- Pressure tube of a single-acting lift cylinder, 200 bar at most.
- Datum: the tube's lower end, which is welded to a foot with a 49.8 mm plug standing 28 mm into the tube.
- Piston: 49.7 mm across, with a seal for a 50 mm bore. The seal works between 35 and 803 mm; the piston's top reaches 833 mm.
- Upper end: a collar, bored 60.1 mm, slips over the tube from 870 mm and is welded on. Its inner lip begins at 888 mm.
- The gland's guiding land, 50.9 mm across, enters from above down to 833 mm and must sit true to the bore.
- A standard U-bolt for 60 mm tube clamps the cylinder to the mast.
- The seal must pass into the tube undamaged at assembly.
- 300 a year.

The seal needs a fine, round bore over nearly 800 mm, which is bought rather than made: S355 cylinder tube, 60 x 50 mm, sold honed. It is sawn to 888 mm, to end at the collar's lip. At 200 bar the 5 mm wall sees 20 x (30² + 25²) / (30² - 25²) = 111 MPa.

Welding the collar pulls the tube's mouth slightly in. The mouth is therefore ground to 51 mm after welding, in one set-up with the collar and true to the honed bore. This gives the gland's 50.9 mm land a straight seat.

The 51 mm bore starts at 830 mm, beyond the seal's highest place at 803 mm, so the pressure never reaches the thinner wall. A 15 degree cone joins the two diameters and leads the seal into the bore without a ledge.

The part in FreeCAD (millimetres):

```python
"""Barrel. Cut from tube that is sold honed to H8. Its mouth is ground in line with the collar, true to the honed bore, once both welds are made."""

import math
import FreeCAD as App
import Part
from FreeCAD import Vector

BORE = 50
BARREL_D = 60
BARREL_L = 900
COLLAR_LIP = 12
MOUTH_D, MOUTH_L, MOUTH_ANGLE = 51, 70, 15  # ground after welding, from the collar's top to well past its weld; a cone leads the piston's seal on


def turned(profile):
    """Revolves a profile of (radius, place along the axis)."""
    points = [Vector(r, 0, z) for r, z in profile]
    face = Part.Face(Part.makePolygon(points + points[:1]))
    return face.revolve(Vector(0, 0, 0), Vector(0, 0, 1), 360)


TUBE_L = BARREL_L - COLLAR_LIP
BARREL_MOUTH = [(BORE / 2, BARREL_L - MOUTH_L - (MOUTH_D - BORE) / 2 / math.tan(math.radians(MOUTH_ANGLE))), (MOUTH_D / 2, BARREL_L - MOUTH_L), (MOUTH_D / 2, TUBE_L)]

barrel = turned([(BORE / 2, 0), (BARREL_D / 2, 0), (BARREL_D / 2, TUBE_L), *BARREL_MOUTH[::-1]])

result = barrel
Part.show(result)
```
